- Fixed half of a powered finger's knuckle; the finger swings 90° about it.
- Datum: knuckle axis; X to the fingertip, Z to the back of the finger.
- Behind: a flat mounting pad at X −11.5, two M2 screws at Z 1.9 and −2.5, entering 3.5 mm.
- Inside: a worm wheel 13.7 mm across and 4.4 mm wide, on a 7 mm hub and a 2 mm axle. Two 1.5 mm pins at X ±2.2 key the hub to the base.
- Outside: the finger's two lugs, 2.5 mm in radius, 6.9 mm apart inside and 10 mm outside. In front each has a toe out to X 5.1, whose flat underside runs out from the axis, 5.5° below X when open. Behind the lugs the finger's underside lies at Z 4.25 when open.
- Two links run at 5.1 to 5.9 mm each side of the middle, on 2 mm pins centred at (−1.8, −3.6).
- Loads: 1.6 N m on the hub; up to 270 N on each link pin.
- Both ends of the swing need a stop.
- 1,500 a year.

The lugs leave 6.9 mm, and the wheel needs 4.4 mm of it. I make the base 6.8 mm wide with a 4.45 mm slot, which leaves cheeks of just under 1.2 mm. They have to be strong: 1.6 N m on pins 4.4 mm apart presses each pin hole with 182 N, or 156 MPa, as the pins reach only 0.775 mm into a cheek. Hence 7075, milled.

The link pins must stand outside the lugs' path. A rib on each side, out to the full 10 mm, carries them with 2.6 mm of seat. The rib's 1.5 mm radius passes the lug with 0.1 mm to spare. That leaves only 0.4 mm of wall on the hole's inner side, the thinnest place in the part.

No separate stops are needed. The flat top at Z 4.25 catches the open finger, and the ribs catch the lugs' toes when it is shut.

The slot ends 3.6 mm from the back face, just enough for the screws. Cheeks and ribs are reamed in line in one set-up.

The model, in CadQuery:

```python
"""Digit base."""

import math
import cadquery as cq

DIGIT_GEAR = {"module": 0.5, "teeth": 25, "worm_d": 6, "width": 4.4}
DIGIT_CENTRES = (DIGIT_GEAR["module"] * DIGIT_GEAR["teeth"] + DIGIT_GEAR["worm_d"]) / 2
PIN_D = 2
DIGIT_BAR = {"crank": (4, 243)}
CARRIER_W = 10
BASE_W = 6.8
BASE_BACK = -11.5
BASE_SLOT_END = -7.9
BASE_SCREWS = (1.9, -2.5)
HUB_PIN_D = 1.5
HUB_PINS = [(2.2, 0), (-2.2, 0)]
BASE_RIB_AT = 4.1
BASE_RIB_R = 1.5
BASE_RIB_TAIL = (-6.5, -2.6, 1.3)


def polar(radius, angle, about=(0, 0)):
    return (about[0] + radius * math.cos(math.radians(angle)), about[1] + radius * math.sin(math.radians(angle)))


def corner(x, z):
    return cq.selectors.NearestToPointSelector((x, 0, z))


pin, top = polar(*DIGIT_BAR["crank"]), DIGIT_CENTRES - CARRIER_W / 2  # the open digit's carrier lands on the top

body = (
    cq.Workplane("XZ")
    .polyline([(BASE_BACK, -4.7), (-4.5, -4.7), (-2, -6.1), (4, -2.5), (4, top), (BASE_BACK, top)])
    .close()
    .extrude(BASE_W / 2, both=True)
    .edges(corner(-4.5, -4.7)).fillet(2)
    .edges(corner(-2, -6.1)).fillet(2)
    .edges(corner(4, -2.5)).fillet(3)
    .edges(corner(4, top)).fillet(3.8)
)

# The rib: two circles joined by their tangents
head, r = polar(BASE_RIB_AT, DIGIT_BAR["crank"][1]), BASE_RIB_R
tail, q = BASE_RIB_TAIL[:2], BASE_RIB_TAIL[2]
du, dv = tail[0] - head[0], tail[1] - head[1]
way, spread = math.degrees(math.atan2(dv, du)), math.degrees(math.acos((r - q) / math.hypot(du, dv)))
rib = (
    cq.Workplane("XZ")
    .moveTo(*polar(r, way - spread, head))
    .lineTo(*polar(q, way - spread, tail))
    .threePointArc(polar(q, way, tail), polar(q, way + spread, tail))
    .lineTo(*polar(r, way + spread, head))
    .threePointArc(polar(r, way + 180, head), polar(r, way - spread, head))
    .close()
    .extrude(CARRIER_W / 2, both=True)
)

slot = (
    cq.Workplane("XY", origin=(BASE_SLOT_END, 0, 0))
    .box(8 - BASE_SLOT_END, DIGIT_GEAR["width"] + 0.05, 18, centered=(False, True, True))
    .edges("|Z")
    .fillet(1.35)
)
pin_holes = cq.Workplane("XZ").pushPoints([(0, 0), pin]).circle(PIN_D / 2).extrude(12, both=True)
hub_holes = cq.Workplane("XZ").pushPoints(HUB_PINS).circle(HUB_PIN_D / 2).extrude(12, both=True)
screw_holes = (
    cq.Workplane("YZ", origin=(BASE_BACK, 0, 0))
    .pushPoints([(0, z) for z in BASE_SCREWS])
    .circle(1)
    .extrude(-7 - BASE_BACK)
)

result = body.union(rib).cut(slot).cut(pin_holes).cut(screw_holes).cut(hub_holes)
```
